A model plane rolls on two small loose discs at the tail. A plate on each side of them holds their pin; design that plate.

Sizes in mm, from the pin's centre:
- The fuselage's underside is 21 above. A slot in it, 12.2 long fore and aft and 2.7 wide, is centred 2.5 ahead of the pin; the fuselage is 2.5 thick.
- The pin ends in a spigot 2.5 in diameter and 2.8 long, behind a 4.0 shoulder that sets the plate's distance. The pin does not turn.
- The discs are 22 in diameter, and only they may touch the floor.
- Each plate carries 7 N upward when a finger presses the switch above.
- Nothing may stand above the fuselage's top face.
- Two per model, 1,000 models a year.

The plate hangs from the slot and ends in an eye round the pin. I cut it by laser from 2.5 mm MDF, which suits the 2.7 mm slot and is covered by the 2.8 mm spigot.

The eye's hole is 2.7 mm: 0.2 mm over the spigot for glue, and small enough for the 4 mm shoulder to stop against the plate. The eye has a radius of 5.75 mm, so it stays 5.25 mm above the floor and leaves 4.4 mm of wood round the hole. At 7 N the spigot presses on the hole with 7 / (2.5 x 2.5) = 1.1 MPa, which is little for MDF.

At the top the plate is 16.5 mm long and bears on the fuselage at both ends of the tab. The front edge slopes back to the eye. The tab is 12.0 mm long and 2.5 mm high, so it ends flush; a 4 mm notch splits it.

CAD program (CadQuery, mm):

```python
"""Tail cheek. The origin is the middle of the tab, at the fuselage's underside; x runs aft and y up, so the pin is at (2.5, -21)."""

import cadquery as cq

T = 2.5                      # every plate; the slots follow it when a batch measures otherwise
PLAY = 0.2                   # glue gap of tabs and spigots: twice the laser's scatter
LEAD_IN = 0.4                # chamfer on tabs
SLOT_L = 12.2                # of the fuselage's slot for this plate
SPIGOT_D = 2.5
BRIDGE_W = 0.6
STUB = 0.2
DECK = 34.5                  # top of the fuselage
BRACKET_W = 16.5
TAIL_WHEEL_D = 22
TAIL_TRAIL = 2.5             # pin behind the middle of the tab
BELLY_Z = DECK - T
PIN_Z = TAIL_WHEEL_D / 2


def tab(slot, length, root, way, split=False):
    """The tab for a slot of that length, with lead-ins, standing up (way 1) or down (-1) from the edge at height root."""
    half = (slot - PLAY) / 2
    side = [(half, -1), (half, length - LEAD_IN), (half - LEAD_IN, length)]
    if split:  # the middle third is notched out
        side += [(half / 3, length), (half / 3, 0)]
    return [(way * x, root + way * y) for x, y in side + [(-x, y) for x, y in reversed(side)]]


half, drop = BRACKET_W / 2, BELLY_Z - PIN_Z
eye_r = half - TAIL_TRAIL
cheek = (
    cq.Workplane("XY")
    .polyline([(half, -drop), (half, 0), (-half, 0), (-half, -drop / 4), (TAIL_TRAIL - eye_r, -drop)])
    .threePointArc((TAIL_TRAIL, -drop - eye_r), (half, -drop))
    .close()
    .moveTo(TAIL_TRAIL, -drop)
    .circle((SPIGOT_D + PLAY) / 2)
    .extrude(T)
)
stubs = (
    cq.Workplane("XY")
    .pushPoints([(-half, -T), (half, -drop * 3 / 4)])
    .rect(2 * STUB, BRIDGE_W)
    .extrude(T)
)
cheek = cheek.union(stubs).union(
    cq.Workplane("XY").polyline(tab(SLOT_L, T, 0, 1, split=True)).close().extrude(T)
)

result = cheek
```
